Sun gear for the first planetary stage on a small can motor, used in a toy's drive unit and in its servo.

- Motor shaft: 2.02 mm over its knurl, which is 3.1 mm long. The gear must never slip or creep on it.
- It drives three nylon planets whose axes lie 5.25 mm from the shaft. Each has 12 teeth of module 0.5, 25° pressure angle and profile shift −0.2, with 3.1 mm of face.
- The planets run in a fixed ring of 33 teeth; the stage must reduce by 4.67.
- Axial room: 3.5 mm between a carrier disc and the motor's plate.
- 8,500 rpm free, 11 mN m stalled, in a closed housing that gets warm.
- Needed: 100,000 a year.

A reduction of 4.67 with a 33-tooth ring means 33 / 3.67 = 9 teeth. At 25° so few teeth would be undercut without a shift of 1 − 9 × sin² 25° / 2 = 0.196. A shift of +0.2 avoids that and matches the planets' −0.2, so the 5.25 mm centres stay standard.

The root circle is 3.45 mm, which leaves only 0.73 mm of wall over the shaft. A plastic hub that thin, stretched on a warm shaft, would relax and slip. Brass keeps its grip: the bore is 2.0 mm, a press of 0.02 mm on the knurl.

Tooth load is low, 11 / (3 × 2.25) = 1.6 N at each planet. The gear is 3.1 mm long, as the planets are, and leaves 0.4 mm of axial room.

Blanks are turned, drilled and reamed from free-cutting bar, then hobbed on an arbor. Teeth run straight through with no shoulder, so the hob passes freely.

CAD program (CadQuery, mm):

```python
"""Motor pinion."""

from math import acos, cos, pi, radians, sin, tan
import cadquery as cq

FINE = 0.5
PRESSURE = radians(20)
STRONG, SHIFT = radians(25), 0.2  # pressure angle inside motor and servo, and the shift of each pinion there, which its mate gives up
ADDENDUM, DEDENDUM, BACKLASH = 0.85, 1.2, 0.2  # in modules


def flank(teeth, module, tip=ADDENDUM, root=DEDENDUM, thin=BACKLASH / 2, pressure=PRESSURE, shift=0.0):
    """(radius, half angle) up one involute flank: root, start of the curve, its middle, tip."""
    pitch = teeth * module / 2
    base, low, high = pitch * cos(pressure), pitch - (root - shift) * module, pitch + (tip + shift) * module
    roll = lambda r: tan(acos(base / r)) - acos(base / r)
    half = lambda r: (pi / 2 - thin + 2 * shift * tan(pressure)) / teeth + roll(pitch) - roll(max(r, base))
    start = max(base, low + 0.2 * module)
    return [(r, half(r)) for r in (low, start, (start + high) / 2, high)]


def toothed(teeth, points):
    """The outline of a wheel with one tooth on +X."""

    def at(n, side, k):
        radius, half = points[n]
        angle = 2 * pi * k / teeth + side * half
        return radius * cos(angle), radius * sin(angle)

    outline = cq.Workplane("XY").moveTo(*at(0, -1, 0))
    for k in range(teeth):
        outline = (
            outline.lineTo(*at(1, -1, k))
            .threePointArc(at(2, -1, k), at(3, -1, k))
            .lineTo(*at(3, 1, k))
            .threePointArc(at(2, 1, k), at(1, 1, k))
            .lineTo(*at(0, 1, k))
        )
        if k < teeth - 1:
            outline = outline.lineTo(*at(0, -1, k + 1))
    return outline.close()


SUN = 9
DRIVER = dict(pressure=STRONG, shift=SHIFT, tip=1.0)
SUN_TEETH = DRIVER | dict(tip=0.8, root=1.25)
FACE = 3.1
CAN_SHAFT = 2.0


def fine_wheel(teeth, form, height):
    return toothed(teeth, flank(teeth, FINE, **form)).extrude(height)


pinion = (
    fine_wheel(SUN, SUN_TEETH, FACE)
    .faces(">Z")
    .workplane(origin=(0, 0, 0))
    .hole(CAN_SHAFT)
)

result = pinion
```
